Twelve capacitor cans, each 76.9 mm across, pass through holes of 77.9 mm in a flat insulating plate. Behind the plate flows dusty cooling air at up to 60 °C and a few hundred pascals; in front lie live copper plates that must stay clean, and this part closes the gaps. The cans stand in four columns at 82 mm and three rows at 84 mm, and are pushed in from the front once the part is on the plate. From the middle of the group, insulators on the plate begin 169 mm to each side and screw heads 129 mm above and below. The cans count as live, since their sleeves are not relied on as insulation, and the screws are earthed. A year's need is 2,000.

Round each can is a gap of 0.5 mm. Over twelve cans that adds up to about 1,460 mm², a real hole for dust. Twelve separate rings would have to be placed one by one, so one sheet seals them all.

It is EPDM rubber, 2 mm thick, which bears the warm air and stretches. It must be ordered in an electrically insulating grade: the sheet touches all twelve cans and ends 1 mm from the earthed screw heads, and black EPDM can conduct through its carbon filler. The holes are 74.9 mm, 2 mm smaller than the cans. The rubber stretches by under 3% and grips each can all round, also when the can stands a little off centre in its hole.

At 82 mm pitch this leaves webs of 7.1 mm between the holes, of which 4.1 mm lie on the plate and stick to it. The sheet measures 336 x 256 mm, just inside the insulators and screw heads, with corners of 20 mm radius. A steel-rule die cuts outline and holes in one stroke, so their pitch is always right.

CAD program (CadQuery, mm):

```python
"""Can seal, drawn where it sits in the product: x across, z up, front toward -y.

The middle of the group of cans is at x = 0, z = 431; the face on the plate is at y = -135.
"""

import cadquery as cq

DECK_Y = -130
CAN_D = 76.9
BANK_Z = 431
BANK_T = 5
CAN_SEAL = (336, 256)
CAN_SEAL_T = 2

rear = DECK_Y - BANK_T
part = (
    cq.Workplane("XZ", origin=(0, rear, BANK_Z))
    .rect(*CAN_SEAL)
    .extrude(CAN_SEAL_T)
    .edges("|Y")
    .fillet(20)
    .faces("<Y")
    .workplane(origin=(0, rear, BANK_Z))
    .rarray(82, 84, 4, 3)
    .hole(CAN_D - 2)  # it grips the cans
)

result = part
```
